Design a cover for a service hole in the thigh of a walking robot. The hole is on the inner side of the leg, where dirt is thrown up and the other leg may brush past.

- It lies on a painted round sleeve of 103 diameter. Heights are above the sleeve's drive face.
- The hole is 16 in diameter, at height 53.5.
- The sleeve has four milled flats, 0.8 deep, 18 wide and from height 30 to 44. The middle of the nearest is 22.5 degrees round from the hole, to one side.
- The sleeve's lower edge is at 6; a band below it must stay free.
- Eight countersunk M4 screws sit at 76, one of them right above the hole. They must stay reachable, with 5.5 around each centre.
- Eight M2.5 screws sit at 17, one of them right below the hole. They are fitted before the cover and seldom undone.
- No load but knocks. 200 a year.

With no load and 200 pieces a year, a tool makes no sense, so I print the cover in PA12, paint it and glue it on. Its back is hollowed to 103.2 diameter, which leaves 0.1 for the adhesive. One long edge ends over a flat, though. There the gap is up to 0.9, and 0.7 at the edge itself, which a thin film of glue would leave open to dirt. So the flat has to be filled with thickened epoxy as the cover goes on.

It runs from height 9 to 70. The upper edge just clears the heads of the M4 screws at 76, and the lower one leaves the band free. This length hides one of the M2.5 screws, so the cover has to be prised off if the band is ever removed. I accept that for a large glued area.

It is 48 wide and stands 5.5 proud of the sleeve, solid throughout, so a knock can't dent it into the hole. The long edges are bevelled by 7 by 6 mm, which blunts them for the other leg, though a step of about 5 remains.

The model, in build123d:

```python
"""Plug cover. Over the sleeve's service hole, on the inner side of the leg.

z = 0 is the drive face and z points down, so height 9 is z = -9. x points out through the hole."""

import math
from build123d import *

Y = Vector(0, 1, 0)
ADD = Mode.ADD
CUT = Mode.SUBTRACT
ORIGIN = Location()


def outline(plane, points):
    """A sketch through corners (u, v) or (u, v, radius)."""
    corners = [Vector(*p[:2]) for p in points]
    runs = []
    for k, (p, here) in enumerate(zip(points, corners)):
        back, on = (corners[k - 1] - here).normalized(), (corners[(k + 1) % len(points)] - here).normalized()
        if len(p) < 3 or not p[2]:
            runs.append([here])
            continue
        half = math.radians(back.get_angle(on)) / 2
        reach, rise = p[2] / math.tan(half), p[2] / math.sin(half) - p[2]
        runs.append([here + back * reach, here + (back + on).normalized() * rise, here + on * reach])
    edges = []
    for run, following in zip(runs, runs[1:] + runs[:1]):
        if len(run) == 3:
            edges.append(Edge.make_three_point_arc(*run))
        if (following[0] - run[-1]).length > 1e-5:
            edges.append(Edge.make_line(run[-1], following[0]))
    return Face(Wire(edges)).moved(plane.location)


def oblong(u0, u1, v0, v1, r=0):
    return [(u0, v0, r), (u1, v0, r), (u1, v1, r), (u0, v1, r)]


ALONG_Y = Plane.XZ
ALONG_Z = Plane.XY


def pad(plane, points, start, end, mode=ADD):
    """Extrudes an outline between two values of the coordinate that its plane leaves out."""
    way = Y if plane is ALONG_Y else plane.z_dir
    return extrude(outline(plane, points).moved(Location(way * start)), end - start, dir=way, mode=mode)


def spin(profile, place=ORIGIN, mode=ADD):
    """Revolves a profile of (radius, z) about the z of a place."""
    return revolve(outline(Plane.XZ, profile).moved(place), Axis(place), mode=mode)


def post(d, start, end, place=ORIGIN, mode=ADD):
    return spin(oblong(0, d / 2, start, end), place, mode)


SLEEVE_D = 103

with BuildPart() as part:
    pad(ALONG_Z, [(40, -24), (51, -24), (57, -17, 4), (57, 17, 4), (51, 24), (40, 24)], -70, -9)
    post(SLEEVE_D + 0.2, -80, 0, mode=CUT)

result = part.part
```
